- Limits how far an excavator's track chain can wander sideways beneath the front idler.
- Datum: x from the slewing axis (front negative), y from the track's middle, z from the ground; mm.
- Chain: its rails run from z 30 to 103, its pin ends reach y 68, and the shoes' inner faces lie at z 30.
- Support: a 10 mm upright wall with its inner face at y 130 and its lower edge at z 85. It has 17.5 mm holes at x −860 and −722, z 168, reached only from outside.
- Free space: a slide bar's underside at z 223 above; the first roller's flange reaches x −663 behind.
- Load: up to 16 kN outward from the chain on a 25° cross slope.
- It wears, and must come off without cutting.
- Four per machine, 2,400 a year, on both sides of both tracks.

The chain pushes outward, so the guard should lean on the wall and leave the bolts only to hold it there. A flat 20 mm plate of S355 on the wall's inner face does this. Its own face then stands at y 110, 42 mm from the chain's pin ends.

It reaches down to z 62. That overlaps the rails by 41 mm and leaves 32 mm above the shoes. Only 23 mm hangs below the wall, so 16 kN bends it with 0.37 kNm, under 30 MPa. The lower corners are cut at a slant.

The bolts can only be turned from outside, so the plate itself is tapped M16 through its full thickness and needs no nuts. It is laser cut, tapped and painted. Being flat and the same on both faces, one part serves all four places.

The part in FreeCAD (millimetres):

```python
"""Chain guard. x and z are the brief's; y is measured from the plate's middle, which stands 120 mm from the track's."""

import FreeCAD as App
import Part
from FreeCAD import Vector

RAIL_IN = 35
RAIL_OUT = 38
SHOE_T = 10
GROUSER_H = 20
ROLLER_D = 130
ROLLER_Z = RAIL_OUT + SHOE_T + GROUSER_H + RAIL_IN + ROLLER_D / 2
GUARD_BOLTS, CHAIN_GUARD_T = (-860, -722), 20

shape = [(-905, 200), (-905, 110), (-860, 62), (-700, 62), (-675, 110), (-675, 200)]
t = CHAIN_GUARD_T

outline = Part.makePolygon([Vector(x, -t / 2, z) for x, z in shape + shape[:1]])
plate = Part.Face(outline).extrude(Vector(0, t, 0))
holes = [
    Part.makeCylinder(16 / 2, t, Vector(x, -t / 2, ROLLER_Z), Vector(0, 1, 0))
    for x in GUARD_BOLTS
]

result = plate.cut(holes)
Part.show(result)
```
